On top of a welded steel gantry beam, 2,640 long, lies a toothed rack that drives the router's head across, and it needs a straight seat. The rack is 24 x 24 x 2,480, with 20 holes for M6 at 125 pitch, the first 62.5 from one end, all 8 mm in from its back. Its underside must lie 20 mm above the beam. The pinion's axis stands 53.8 mm from the rack's back, its tip radius is 33.8, and its lower face is level with the rack's underside. At peak the pinion pushes 2.8 kN along the rack, 1.1 kN toward its back and 1 kN up or down. One seat per machine, 40 a year; the beam goes out for milling after welding.

Welding bends any long bar, so the seat gets its accuracy afterwards. A flat bar of S235 is welded to the beam with stock on it, then milled and tapped with the beam clamped once.

The finished bar is 2,480 long and 45 wide. The rack lies on a face 20 mm high and against a shoulder 2 mm higher. The shoulder sets the rack straight and takes the 1.1 kN of tooth separation, so the screws needn't locate anything. Twenty M6 threads, 11 deep, hold it down; at peak each answers on average for 140 N along the rack.

The front edge needs care. The pinion's teeth reach to 20 mm from the rack's back, and its lower face runs level with the seat. The ledge therefore ends at 17 mm, which leaves 3 mm free, and the rack's teeth overhang it.

The model, in CadQuery:

```python
"""Y rack ledge."""

import cadquery as cq

PITCH = {3: 0.5, 4: 0.7, 5: 0.8, 6: 1, 8: 1.25, 10: 1.5, 12: 1.75, 16: 1.5, 20: 2.5}  # M16 is the fine thread of cable glands
SHOULDER = 2  # height of the edge that a rail or rack is pushed against
RACK_HOLE_PITCH = 125
RACK_HOLE_IN = 8
Y_RACK_L = 2480
LEDGE_T = 20
LEDGE_FRONT = 17
Y_LEDGE_BACK = 28


def tapped(body, z, spots, m, depth):
    """Blind threads, drilled two pitches deeper."""
    return (
        body.copyWorkplane(cq.Workplane("XY", origin=(0, 0, z)))
        .pushPoints(spots)
        .hole(m, depth)
        .pushPoints(spots)
        .hole(round(m - PITCH[m] + 0.01, 1), depth + 2 * PITCH[m])
    )


def rack_holes(length):
    return [(length / 2 - (k + 0.5) * RACK_HOLE_PITCH, -RACK_HOLE_IN) for k in range(round(length / RACK_HOLE_PITCH))]


def rack_ledge(length, back, spots):
    """The rack's back lies on y = 0."""
    body = (
        cq.Workplane("YZ")
        .polyline([
            (-LEDGE_FRONT, 0),
            (back, 0),
            (back, LEDGE_T + SHOULDER),
            (0, LEDGE_T + SHOULDER),
            (0, LEDGE_T),
            (-LEDGE_FRONT, LEDGE_T),
        ])
        .close()
        .extrude(length / 2, both=True)
    )
    return tapped(body, LEDGE_T, spots, 6, 11)


result = rack_ledge(Y_RACK_L, Y_LEDGE_BACK, rack_holes(Y_RACK_L))
```
